The side brush of a floor robot hangs on this spindle, which spins and also slides 10.5 mm down to the floor. Heights run downward from the inner face of the gear case's upper plate, with the brush raised.
- It slides in a sleeve from −9 to 10.7, whose bore narrows downward from 8.7 to 8.3 mm. A 2 × 14 mm steel cross pin at −7 runs in the sleeve's slots; these drive and lift it.
- A rubber ring, 8 × 1.5, in a 10.6 mm seat at 11 to 12.2, must grip it over the whole stroke, to hold it back and seal it.
- It leaves through an 8.3 mm hole that ends at 13. The brush's hub bears on its end at 13.2, with a hexagon 5 mm across flats and 3.8 long, and a 2.2 screw that reaches 8.5 mm in.
- Torque 0.08 N m, peak 0.2. Dust, hair and damp.
- 300,000 a year.

The ring decides the outside: a plain barrel, 8.1 mm in diameter, which squeezes the ring from 1.5 to 1.25 mm. Over the stroke the ring touches it from about height 1 to 12, well below the cross pin, so nothing cuts the rubber. Both ends are chamfered, the lower to pass through the ring and the upper to enter the sleeve.

The peak of 0.2 N m puts about 17 N on each end of the pin. PA6-GF30 holds the pressed pin in its 1.97 mm hole and drives the hub through a hexagon socket 4 mm deep. Above the socket is a pilot for the screw.

A 4 mm bore from the top leaves walls of about 2 mm, which hardly sink as they cool. It stops 1.5 mm short of the screw hole, which keeps water out of the gears. Round the screw hole the wall is 3.2 mm, and from 2.7 to 9.2 the barrel can sink under the ring. Pack the moulding well, and keep the diameter there at 8.0 mm or more, which still squeezes the ring by 0.2 mm.

The part is injection moulded lying down, with a slide at each end. The parting line crosses the ring's track and must be kept flush.

CAD program (OpenSCAD, mm):

```openscad
// Brush spindle.

$fn = 96;

DRAFT = 0.6;
PIN_PRESS = 0.03;
PILOT_D = 1.75;
BRUSH_PIN_D = 2;
BRUSH_PIN_Z = -7;
BRUSH_TOP = -9;
SPINDLE_D = 8;
BRUSH_END = 13.2;
BRUSH_AF = 5;
BRUSH_HEX = 4;
BRUSH_BORE_D = 4;
BRUSH_BORE_END = 2.7;
eps = 0.01;


module hexagon(across_flats) {
    circle(r = across_flats / sqrt(3), $fn = 6);
}

// A barrel whose plain lower part runs in the friction ring.
module spindle(d, top, end) {
    rotate_extrude()
        polygon([
            [0, top],
            [d / 2 - 0.25, top],
            [d / 2 + 0.05, top + 0.3],
            [d / 2 + 0.05, end - 0.3],
            [d / 2 - 0.25, end],
            [0, end]
        ]);
}

// A round bore upwards from its mouth at z0 to z1; it narrows by the draft on its way.
module bore(d, z0, z1) {
    translate([0, 0, z0 - eps])
        cylinder(
            h = z1 - z0 + eps,
            r1 = d / 2 + eps * tan(DRAFT),
            r2 = d / 2 - (z1 - z0) * tan(DRAFT)
        );
}


difference() {
    spindle(SPINDLE_D, BRUSH_TOP, BRUSH_END);

    bore(BRUSH_BORE_D, BRUSH_TOP, BRUSH_BORE_END);

    translate([0, 0, BRUSH_END - BRUSH_HEX])
        linear_extrude(BRUSH_HEX + eps)
            hexagon(BRUSH_AF + 0.12);

    translate([0, 0, BRUSH_BORE_END + 1.5])
        cylinder(h = BRUSH_END - BRUSH_BORE_END - 1.5 + eps, d = PILOT_D);

    translate([0, 0, BRUSH_PIN_Z])
        rotate([90, 0, 0])
            cylinder(h = 2 * SPINDLE_D, d = BRUSH_PIN_D - PIN_PRESS, center = true);
}
```
